This upright is the left front corner of the welded frame of a clean-room purge station; it stands on a foot plate 80 mm above the floor and takes 486 N, from a levelling foot centred 29.7 mm behind its axis, when the loaded 99 kg station rocks onto two feet. From the floor and the station's centre, the front panel and, above a seam at 745.5 mm, the console's lip lie against it 313.8 mm forward, the side panel 348.8 mm to the left, 38.1 mm square sills meet it with undersides at 80 mm, a 38.1 mm cross rail is centred at 745.5 mm, and a 38.1 mm square knee leans back at 47 degrees to the floor, the axes crossing at 762.5 mm. M5 screws enter from the front at 160, 410 and 660 mm (329.7 mm left) and at 735.5 and 755.5 mm (321 mm left), and from the side at 160, 410 and 660 mm (294.7 mm forward); 30 posts are needed a year.

Strength does not size this post: 486 N over about 250 mm² at a pair of screw holes is 1.9 MPa. The foot stands 30 mm behind the axis; if the post alone took that moment, 14,600 N·mm over about 2700 mm³ would add 5.4 MPa. That makes about 7 MPa, and S235 yields at 235 MPa. The screws size the post. At three heights one enters from the front and one from the side, and each needs a blind rivet nut 7 mm wide and 9.5 mm deep, because a 2 mm wall holds only 2.5 turns of M5. In a 25.4 mm tube the two nuts would touch; 38.1 mm keeps them apart.

The post is sawn from S235 square tube, which welds directly to sills, rail and knee. Its foot is cut square for the plate. Its top is mitred at 21.5 degrees, half of the 43 degree bend, so that it and the knee meet edge to edge.

The eight 7 mm holes are drilled after welding, through a template, so weld shrinkage cannot shift them. Their 1.3 mm chamfers sink the nuts' heads and let the sheets lie flat.

The model, in OpenSCAD:

```openscad
// Left front post. The origin is the middle of its foot: 80 above the floor, 329.7 left
// and 294.7 forward of the station's centre. x points right, y back and z up.

$fn = 96;

SHEET = 1.21;
TUBE = 38.1;
TUBE_WALL = 2;
TUBE_R = 3;
WIDTH = 700;
BOTTOM_Z = 80;
SEAM_Z = 745.5;
KNEE_Z = 772;
SIDE_X = WIDTH / 2;
SLOPE = 47;
FRAME_X = SIDE_X - SHEET;
POST_X = FRAME_X - TUBE / 2;
LOW_MITRE = (90 - SLOPE) / 2;
KNEE_FOOT_Z = KNEE_Z - 2 - TUBE / 2 * tan(LOW_MITRE);
SEAM_SCREW_X = -321;
POST_ROW = [160, 410, 660];
SEAM_OFFSET = 10;
SCREW_D = 5;
RIVET_NUT_WALL = 1;
RIVET_NUT_HEAD = 1.3;
eps = 0.01;


module centred(size, r) {
    offset(r) square(size - 2 * r, center = true);
}

// Square tube along z; the mitre shortens its +y side.
module tube(length, size, mitre) {
    end = size * tan(mitre);
    intersection() {
        translate([0, 0, -size])
            linear_extrude(length + 2 * size)
                difference() {
                    centred(size, TUBE_R);
                    centred(size - 2 * TUBE_WALL, TUBE_R - TUBE_WALL);
                }
        rotate([90, 0, 90])
            linear_extrude(2 * size, center = true)
                polygon([[-size, 0], [size, 0], [size, length - end], [-size, length + end]]);
    }
}

// Chamfered hole through one wall, whose outer face is at z = 0.
module rivet_nut_hole() {
    r = SCREW_D / 2 + RIVET_NUT_WALL;
    rotate_extrude()
        polygon([
            [0, -TUBE_WALL - eps],
            [r, -TUBE_WALL - eps],
            [r, -RIVET_NUT_HEAD],
            [r + RIVET_NUT_HEAD + eps, eps],
            [0, eps]
        ]);
}

difference() {
    tube(KNEE_FOOT_Z - BOTTOM_Z, TUBE, LOW_MITRE);

    // front and side panel screws
    for (z = POST_ROW) {
        translate([0, -TUBE / 2, z - BOTTOM_Z]) rotate([90, 0, 0]) rivet_nut_hole();
        translate([-TUBE / 2, 0, z - BOTTOM_Z]) rotate([0, -90, 0]) rivet_nut_hole();
    }

    // screws below and above the seam
    for (s = [-1, 1])
        translate([SEAM_SCREW_X + POST_X, -TUBE / 2, SEAM_Z + s * SEAM_OFFSET - BOTTOM_Z])
            rotate([90, 0, 0]) rivet_nut_hole();
}
```
